Inside a shed door, a crank on the handle's spindle pushes one rod up and one down. A piece under the crank must guide the rods and hold the lock together. From the spindle's axis, x toward the door's edge and y up:

- spindle 10 mm; rods 6 mm, their ends bent inward through this piece to the crank at x = ±15, each to travel 16 mm about y = 0 and stop there
- M4 through-bolts at (0, 36) and (0, -112), on spacers
- key barrel 19 mm with flats 16 apart, at (0, -80), flats turned 41° anticlockwise; it must not rotate, and it reaches 2.6 mm beyond the face that this piece sits on
- door channel's flange beneath, from x = 21 to 47; 3.2 mm rivets at (40, ±12) also hold a cover

Someone may force the 85 mm handle against its stop with 100 N. It is damp but sheltered. 20,000 are needed a year.

Everything that must line up in the lock passes through this one piece, so a flat blank pierced in one die suits it: 2 mm galvanised steel, 72 x 168 mm with 4 mm corners. At 2 mm it still lets the barrel's end stand 0.6 proud.

Two upright slots at ±15 are 6.8 mm wide to guide the rods. They are 22 long, the 16 mm travel plus one rod diameter, so their ends are the handle's stops. Forcing the handle gives 100 x 85 = 8,500 N·mm. Shared by two rods about 17 mm out, that is 250 N each, or about 21 MPa of bearing on 6 x 2 mm.

The barrel's hole has two flats, turned 41°, that keep it from rotating. The M4 holes are 4.5 mm, the normal clearance, and the spindle's is 10.6. The plate reaches x = 47, so it covers the channel's flange, where two 4 mm holes take the cover's rivets.

The model, in CadQuery:

```python
"""Lock plate."""

from math import radians, tan
import cadquery as cq

SNUG = 4.5
RIVET_CLEAR = 4
DOOR_GAP = 3
LOCK_X = 50
SPINDLE = 10
THROW, SWING = 15, 28  # the rods' offset from the spindle; the crank's swing each way
STROKE = 2 * THROW * tan(radians(SWING))
ROD = 6
ROD_PLAY = 0.8
LOCK_T = 2
COVER_RIVET = (40, 12)
KEY_Y = -80
BARREL = 19
BARREL_FLATS = 16
BLOCK = 41  # the barrel's flats are turned this far anticlockwise
LOCK_BOLTS_Y, LOCK_MARGIN = (36, -112), 10

SIDES = (-1, 1)
COVER_RIVETS = [(COVER_RIVET[0], s * COVER_RIVET[1]) for s in SIDES]

# two flats keep the cam lock's barrel from turning
barrel = (
    cq.Workplane("XY")
    .circle(BARREL / 2 + 0.1)
    .extrude(LOCK_T)
    .intersect(cq.Workplane("XY").rect(2 * BARREL, BARREL_FLATS + 0.2).extrude(LOCK_T))
    .rotate((0, 0, 0), (0, 0, 1), BLOCK)
    .translate((0, KEY_Y, 0))
)

plate = (
    cq.Workplane("XY")
    .center(LOCK_X - DOOR_GAP - 72 / 2, sum(LOCK_BOLTS_Y) / 2)
    .rect(72, LOCK_BOLTS_Y[0] - LOCK_BOLTS_Y[1] + 2 * LOCK_MARGIN)
    .extrude(LOCK_T)
    .edges("|Z")
    .fillet(4)
    .faces(">Z")
    .workplane(origin=(0, 0, LOCK_T))
    .pushPoints([(0, 0)])
    .hole(SPINDLE + 0.6)
    .pushPoints([(0, y) for y in LOCK_BOLTS_Y])
    .hole(SNUG)
    .pushPoints(COVER_RIVETS)
    .hole(RIVET_CLEAR)
    .rarray(2 * THROW, 1, 2, 1)  # the slots guide the rods, and their ends stop them
    .slot2D(STROKE + ROD, ROD + ROD_PLAY, 90)
    .cutBlind(-LOCK_T)
    .cut(barrel)
)

result = plate
```
